Between a valve's steel stem and its soft disc sits a carrier that spreads the push and takes the disc along when the valve opens. Heights are from its top face.
- Stem: ends in a pin 2.4 mm long, turned to 2.02 mm and then raised by a straight knurl to about 2.17 mm, under a 3.45 mm shoulder; a permanent joint.
- Open stop: the top face lands on a flat brass roof with a 6.4 mm opening at its centre. Upward load about 27 N.
- Disc: EPDM, 10.5 mm across and 3.5 mm thick, with a 3.0 mm hole. Its back lies at −3.2 mm. It must be replaceable by stretching it, without tools or screws.
- Push when shut: about 92 N. No water may pass through the middle.
- Room: 12.2 mm bore around it; 6 mm across below the disc.
- Hot water to 120 °C; 100,000 a year.

No water may get past the disc's centre, so the hole for the stem is blind: 2.0 mm across, 2.6 mm deep, with a conical end that stops inside the solid plate. The stem's pin presses in until its shoulder meets the top face.

I turn the piece from brass bar. An 8 mm hub forms the open stop; it reaches past the 6.4 mm opening and lands on flat metal. Below it, a 10 mm flange, 1.2 mm thick, backs the disc almost to its edge.

The disc is held by a barb. Its neck is 3.2 mm across, slightly larger than the disc's hole, so the rubber grips it, and as long as the disc is thick. The head is 4.6 mm across and tapers to 2.4 mm, so the disc can be pushed on by hand. It stays inside the 6 mm of room below.

CAD program (FreeCAD, mm):

```python
"""Backing plate."""

from math import radians, tan

import FreeCAD as App
import Part
from FreeCAD import Vector

EDGE = 0.3  # height of the barb's straight rim, before its taper
POINT = tan(radians(20))
PIN_D = 2
PIN_L = 2.4
PLATE_D, PLATE_T, HUB_D, PLATE_H, BARB_NECK_D, BARB_D, BARB_L = 10, 1.2, 8, 3.2, 3.2, 4.6, 1.2
DISC_D, DISC_RIM, DISC_NOSE_D, DISC_SLOPE = 10.5, 2.5, 5, 20
DISC_H = DISC_RIM + (DISC_D - DISC_NOSE_D) / 2 * tan(radians(DISC_SLOPE))
BARB_Z = -PLATE_H - DISC_H
PLATE = [(HUB_D / 2, 0), (HUB_D / 2, PLATE_T - PLATE_H), (PLATE_D / 2, PLATE_T - PLATE_H)]
BARB = [
    (BARB_NECK_D / 2 - 0.4, BARB_Z - BARB_L),
    (BARB_D / 2, BARB_Z - EDGE),
    (BARB_D / 2, BARB_Z),
    (BARB_NECK_D / 2, BARB_Z),
    (BARB_NECK_D / 2, -PLATE_H),
    (PLATE_D / 2, -PLATE_H),
]


def revolved(points):
    """The solid between an outline and its axis."""
    ends = [(0, z) for r, z in (points[-1], points[0]) if r]
    outline = [Vector(r, 0, z) for r, z in points + ends]
    face = Part.Face(Part.makePolygon(outline + outline[:1]))
    return face.revolve(Vector(0, 0, 0), Vector(0, 0, 1), 360)


def drill_end(d, z):
    """The bottom of a drilled hole whose full diameter ends at z."""
    return [(d / 2, z), (0, z - d / 2 * POINT)]


plate = revolved(PLATE + BARB[::-1])
plate = plate.cut(revolved([(PIN_D / 2, 0), *drill_end(PIN_D, -PIN_L - 0.2)]))  # blind, so that no water passes the disc

result = plate
Part.show(result)
```
